- What it does: carries the fixed line against which the user reads the zero mark on a rotary table's faceplate.
- Datum: the cradle's flat front face and the turning axis.
- Position: on that face at 225°, with its one fixing point 102 mm from the axis.
- Beside it: a bearing ring 190 mm across, standing 7 mm above the face in a recess 191 mm across.
- Faceplate: 170 mm across, underside 9 mm above the face. Its zero mark is a 2 mm wide notch in the rim, from 9 to 17 mm above the face.
- No working load; chips and flood coolant pass over it.
- 300 a year.

All this part has to do is hold a line still next to the faceplate's notch. It is a small C45 block, 13 × 12 × 7 mm, milled from bar, with the line engraved 0.4 mm deep.

One M4 cap screw holds it. The 4 mm high head sits in a counterbore of the same depth, so nothing stands up to catch chips, and 3 mm of steel remains under it. The counterbore is 8 mm wide, which leaves 2 mm of wall at each side and 2.5 mm at each end.

The line runs along the radius on the inner half of the top, where it points at the notch. Its readable part is the 2.5 mm between the inner edge and the counterbore.

With the screw 102 mm from the axis, the inner end lies at 95.5 mm, at the recess's edge and 0.5 mm from the bearing ring. The block's top is level with that ring.

The model, in build123d:

```python
"""Index block. The cradle's front face lies at z = 62, the screw at x = y = 0 and the turning axis at x = -102, parallel to z."""

from collections import namedtuple
from build123d import *

Holes = namedtuple("Holes", "at way d depth pitch seat sink through ream", defaults=(0, None, 0, False, False))
DOWN = (0, 0, -1)
RUN_OUT = 2  # pitches of drilled hole under a thread
BOX_FRONT = 62
RING_TOP = 69
LINE_DEPTH = 0.4
INDEX_LENGTH = 13
INDEX_WIDTH = 12
INDEX_HOLE = Holes([(0, 0, RING_TOP)], DOWN, 4.5, RING_TOP - BOX_FRONT, seat=(8, 4), through=True)


def corners(steps):
    z, points = steps[0], []
    for d, end in steps[1:]:
        points += [(d / 2, z), (d / 2, end)]
        z = end
    return points


def outline(points, plane=Plane.XY):
    """A polygon; a third number rounds its corner."""
    with BuildSketch(plane) as shape:
        Polygon(*[p[:2] for p in points], align=None)
        for x, y, r in (p for p in points if len(p) == 3):
            fillet(shape.vertices().sort_by_distance((x, y, 0))[0], r)
    return shape.sketch


def slab(points, low, high, plane=Plane.XY, mode=Mode.ADD):
    extrude(outline(points, plane.offset(low)), high - low, plane.z_dir, mode=mode)


def drill(*patterns):
    for h in patterns:
        runs = [h.seat] if h.seat else []
        runs.append((h.d, h.depth))
        if h.pitch and not h.through:
            runs.append((h.d - h.pitch, h.depth + RUN_OUT * h.pitch))
        points = corners((0, *runs))
        if h.sink:
            points[:1] = (h.sink / 2, 0), (h.d / 2, (h.sink - h.d) / 2)
        tool = revolve(outline([(0, 0), *points, (0, runs[-1][1])], Plane.XZ), mode=Mode.PRIVATE)
        with Locations(*[Plane(p, z_dir=h.way) for p in h.at]):
            add(tool, mode=Mode.SUBTRACT)


def oblong(length, width, r):
    return [(x * length / 2, y * width / 2, r) for x, y in ((-1, -1), (1, -1), (1, 1), (-1, 1))]


with BuildPart() as block:
    slab(oblong(INDEX_LENGTH, INDEX_WIDTH, 1), BOX_FRONT, RING_TOP)
    slab([(-LINE_DEPTH, RING_TOP), (0, RING_TOP - LINE_DEPTH), (LINE_DEPTH, RING_TOP)], -INDEX_LENGTH / 2, 0, Plane.YZ, Mode.SUBTRACT)
    drill(INDEX_HOLE)

result = block.part
```
